This lift-out filter of a pool robot holds back 0.2 mm grains, stores 2.5 litres and withstands 10 kPa when clogged; 20,000 a year. Its datum is the centre of the inlet spigot, on the ledge where it sits: the spigot is 121 x 25 mm and 10 mm high, and the well is 176 mm wide, from 45 mm ahead to 87 mm behind, but only 80 mm behind near the ledge. Spring fingers hold it on both sides, 21.5 mm behind, 94 mm up, their tips 85.6 mm from the middle; a 1.5 mm rubber seal surrounds it at 119 mm; a 1 mm flap with three 2.5 mm pegs, 45 mm apart, shuts the inlet; the cover lies at 176 mm, hinged on 3 mm pins 83.2 mm behind and 180 mm up, outboard of its knuckles at 59.6 mm, and its latch hooks on 40.5 mm ahead, at 126 mm, through a window 14 mm wide.

Mesh area decides how long it runs between rinses, so all four walls filter. Twenty windows of about 41 to 44 x 47 mm, which narrow by 0.7 mm on the way in to the cloth, give 0.039 m². At 10 kPa a window carries up to 0.01 x 44 x 47 = 21 N, and bars of 2 mm, like the walls above them, don't take it: an end wall's upright, 5 x 2 mm and 101 mm long, bears a strip 49 mm wide, so even with both ends held it sees 0.01 x 49 x 101² / 12 = 417 N mm, or 125 MPa, four times the 30 MPa at which polypropylene yields. So the walls round and between the windows, from the floor to 8 mm above them, are 8 mm thick, grown inward because the well leaves no room outside, with the cloths on their inner faces; that brings the upright down to 8 MPa. The bar above the windows, 8 x 8 mm and 154 mm long, holds the uprights' upper ends. It bears a strip 58.5 mm high, and even if its own ends turn freely it sees 0.01 x 58.5 x 154² / 8 = 1734 N mm, or 20 MPa.

Frame and 180 micron cloth are both polypropylene. Four die-cut panels are laid in the mould and the frame is moulded over their edges, which leaves no glue line or gap for sand. The thick frame narrows their places, so the cloths' designer is asked to cut them 96 mm wide for the sides and 146 mm for the ends, 4 mm less than 2 mm walls would take; they stay 110 mm high. The 8 mm bars need about 100 s to cool, so 20,000 a year keep one mould busy for some 700 hours. The box is 172 x 121 mm at the top, with 2 mm walls above the thick frame and 1 degree of taper, so it leaves the mould, slides into the well and drops its dirt. It holds just over 2.7 litres.

A chute fits over the spigot and rises 34 mm, so the first dirt settles below its mouth; the flap is plugged into its top. Small ribs snap 0.9 mm under the spring fingers. Two ribs hold the seal, three barbs catch the latch, and two knuckles grip the hinge pins.

The part in FreeCAD (millimetres):

```python
"""Basket. Moulded over its four cloths, which lie flush in its walls. The brief's datum is at (0, -72, 26) here; -y is ahead, z is up."""

import FreeCAD as App
import Part
from FreeCAD import Vector
from math import radians, sqrt, tan

DRAFT = 1
FINGER_Y = -50.5
DETENT_Z = 120
INLET_X = 58
INLET_FRONT = -82
INLET_REAR = -62
BASKET_X, BASKET_FRONT, BASKET_REAR, BASKET_BOTTOM, BASKET_TOP, BASKET_WALL, BASKET_R = 86, -111, 10, 26, 202, 2, 10
BASKET_Y = (BASKET_FRONT + BASKET_REAR) / 2
MESH_Z, MESH_H, MESH_T, MESH_SIDE_W, MESH_END_W = 87, 110, 0.3, 96, 146
FRAME_WALL, FRAME_TOP, FRAME_R = 8, 145.5, 3  # the walls round the windows, which bear 10 kPa when the cloths are clogged
CHUTE_TOP, FLAP_PEG_Y, FLAP_PEG_XS, FLAP_PEG_D = 60, -82.5, (-45, 0, 45), 2.5
HINGE_Y, HINGE_Z, HINGE_X, KNUCKLE_R, KNUCKLE_W, HINGE_PIN_D = 11.2, 206, 68, 3.2, 8, 3
LATCH_Y = -112.5
BARB_Z = 152
WELL_SEAL_Z = 145
WELL_SEAL_T = 1.5


def lean(height, angle=DRAFT):
    return abs(height) * tan(radians(angle))


def outline(*points):
    return Part.Face(Part.makePolygon(list(points) + [points[0]]))


def rect(x0, x1, y0, y1, r, z, inset=0):
    """A wire with rounded corners at height z."""
    x0, x1, y0, y1, r = x0 + inset, x1 - inset, y0 + inset, y1 - inset, r - inset
    up = Vector(0, 0, 1)
    return Part.Wire([
        Part.makeLine(Vector(x0 + r, y0, z), Vector(x1 - r, y0, z)),
        Part.makeCircle(r, Vector(x1 - r, y0 + r, z), up, 270, 360),
        Part.makeLine(Vector(x1, y0 + r, z), Vector(x1, y1 - r, z)),
        Part.makeCircle(r, Vector(x1 - r, y1 - r, z), up, 0, 90),
        Part.makeLine(Vector(x1 - r, y1, z), Vector(x0 + r, y1, z)),
        Part.makeCircle(r, Vector(x0 + r, y1 - r, z), up, 90, 180),
        Part.makeLine(Vector(x0, y1 - r, z), Vector(x0, y0 + r, z)),
        Part.makeCircle(r, Vector(x0 + r, y0 + r, z), up, 180, 270),
    ])


def panel(w, h, r):
    return -w / 2, w / 2, -h / 2, h / 2, r


def along_x(y, z, side=1, x=0):
    return App.Placement(Vector(side * x, y, z), App.Rotation(Vector(0, side, 0), Vector(0, 0, 1), Vector(side, 0, 0), "ZXY"))


def along_y(x, z, way=1, y=0):
    return App.Placement(Vector(x, y, z), App.Rotation(Vector(-way, 0, 0), Vector(0, 0, 1), Vector(0, way, 0), "ZXY"))


def both(solid):
    """The solid, and its copy on the other side."""
    return [solid, solid.mirror(Vector(0, 0, 0), Vector(1, 0, 0))]


def pad(bounds, start, end, draft=0, at=None):
    """Extrudes a rounded rectangle (x0, x1, y0, y1, r) from start to end, narrowing by the draft."""
    if draft:
        solid = Part.makeLoft([rect(*bounds, start), rect(*bounds, end, lean(end - start, draft))], True, True)
    else:
        solid = Part.Face(rect(*bounds, start)).extrude(Vector(0, 0, end - start))
    if at:
        solid.Placement = at
    return solid


def hole(d, start, way, depth, lead):
    """A hole with a lead-in chamfer at start."""
    return Part.makeCylinder(d / 2, depth, start, way).fuse(Part.makeCone(d / 2 + lead, d / 2, lead, start, way))


def inlet(grow=0):
    return -INLET_X - grow, INLET_X + grow, INLET_FRONT - grow, INLET_REAR + grow, 3.5 + grow


def basket_rim(inset=0):
    return -BASKET_X + inset, BASKET_X - inset, BASKET_FRONT + inset, BASKET_REAR - inset, BASKET_R - inset


MESH_IN = FRAME_WALL + lean(BASKET_TOP - MESH_Z)
TILT = App.Placement(Vector(0, 0, 0), App.Rotation(Vector(1, 0, 0), DRAFT))
SIDE_MESHES = [along_x(BASKET_Y, MESH_Z, side, BASKET_X - MESH_IN) * TILT for side in (1, -1)]
END_MESHES = [along_y(0, MESH_Z, way, y - way * MESH_IN) * TILT for way, y in ((1, BASKET_REAR), (-1, BASKET_FRONT))]
WELL_SEAL_IN = lean(BASKET_TOP - WELL_SEAL_Z)

rows = [MESH_Z + k * (MESH_H / 4 - 0.5) for k in (1, -1)]
side = BASKET_X - lean(BASKET_TOP - DETENT_Z)
frame_in = FRAME_WALL + lean(BASKET_TOP - FRAME_TOP)

basket = pad(basket_rim(), BASKET_TOP, BASKET_BOTTOM, DRAFT)
basket = basket.cut(pad(basket_rim(BASKET_WALL), BASKET_TOP, FRAME_TOP, DRAFT))
frame = (-BASKET_X + frame_in, BASKET_X - frame_in, BASKET_FRONT + frame_in, BASKET_REAR - frame_in, FRAME_R)
basket = basket.cut(pad(frame, FRAME_TOP, BASKET_BOTTOM + BASKET_WALL, DRAFT))

windows = []
for z in rows:
    for way, y in ((1, BASKET_REAR), (-1, BASKET_FRONT)):
        for k in (1, -1):
            windows.append(pad(panel(41, 47, 3), 0, -FRAME_WALL - 5, 2, along_x(BASKET_Y + k * 25, z, way, BASKET_X)))
        for x in (-49, 0, 49):
            windows.append(pad(panel(44, 47, 3), 0, -FRAME_WALL - 5, 2, along_y(x, z, way, y)))
basket = basket.cut(windows)

for width, places in ((MESH_SIDE_W, SIDE_MESHES), (MESH_END_W, END_MESHES)):
    basket = basket.cut([pad(panel(width, MESH_H, 3), -0.2, MESH_T, at=place) for place in places])

for z, way in ((WELL_SEAL_Z, -1), (WELL_SEAL_Z + WELL_SEAL_T, 1)):  # the seal sits between these ribs
    rib = pad(basket_rim(WELL_SEAL_IN - 1.2), z, z + way * 1.4).cut(pad(basket_rim(WELL_SEAL_IN + 1), z, z + way * 1.4))
    basket = basket.fuse(rib)
basket = basket.removeSplitter()

# the inlet chute goes over the chassis's spigot and carries the flap
basket = basket.fuse(pad(inlet(5.1), BASKET_BOTTOM + 1, CHUTE_TOP, DRAFT)).removeSplitter()
basket = basket.cut(pad(inlet(3.1), BASKET_BOTTOM, CHUTE_TOP - BASKET_WALL, DRAFT))
basket = basket.cut(pad((-INLET_X + 1, INLET_X - 1, FLAP_PEG_Y + 3.5, INLET_REAR + 1.5, 3), CHUTE_TOP - 3, CHUTE_TOP + 1))
basket = basket.cut([hole(FLAP_PEG_D, Vector(x, FLAP_PEG_Y, CHUTE_TOP), Vector(0, 0, -1), 3, 0.3) for x in FLAP_PEG_XS])

# detent ribs, the latch's barbs and the hinge knuckles
detent = outline(*[Vector(x, FINGER_Y - 1.5, z) for x, z in (
    (side - 1, DETENT_Z + 0.5),
    (side + 0.2, DETENT_Z + 0.5),
    (side + 1.9, DETENT_Z - 1.9),
    (side + 1.9, DETENT_Z - 2.7),
    (side - 1, DETENT_Z - 8),
)]).extrude(Vector(0, 3, 0))
basket = basket.multiFuse(both(detent))

wall = BASKET_FRONT + lean(BASKET_TOP - BARB_Z) + 0.5
barbs = [outline(
    Vector(x - 0.9, wall, BARB_Z),
    Vector(x - 0.9, LATCH_Y - 1.2, BARB_Z),
    Vector(x - 0.9, LATCH_Y - 1.2, BARB_Z + 1),
    Vector(x - 0.9, wall, BARB_Z + 8.5),
).extrude(Vector(1.8, 0, 0)) for x in (-5, 0, 5)]
basket = basket.multiFuse(barbs)

x = HINGE_X - KNUCKLE_W
centre = Vector(x, HINGE_Y, HINGE_Z)
back = Vector(x, HINGE_Y - KNUCKLE_R, HINGE_Z)
heel = Vector(x, HINGE_Y - KNUCKLE_R, BASKET_TOP)
toe = Vector(x, BASKET_REAR - 0.6, BASKET_TOP - 3)
slope = (Vector(x, HINGE_Y + KNUCKLE_R - 0.5, HINGE_Z - 1.7) - toe).normalize()
reach = (centre - toe).dot(slope)
# where the knuckle's underside runs into its round
meet = toe + slope * (reach - sqrt(KNUCKLE_R**2 - (centre - toe).Length**2 + reach**2))
knuckle = Part.Face(Part.Wire([
    Part.makeLine(back, heel),
    Part.makeLine(heel, toe),
    Part.makeLine(toe, meet),
    Part.Arc(meet, centre + Vector(0, 0, KNUCKLE_R), back).toShape(),
])).extrude(Vector(KNUCKLE_W, 0, 0))
basket = basket.multiFuse(both(knuckle)).removeSplitter()
pin_hole = hole(HINGE_PIN_D - 0.06, Vector(HINGE_X, HINGE_Y, HINGE_Z), Vector(-1, 0, 0), KNUCKLE_W + 1, 0.3)
basket = basket.cut(both(pin_hole))

result = basket.removeSplitter()
Part.show(result)
```
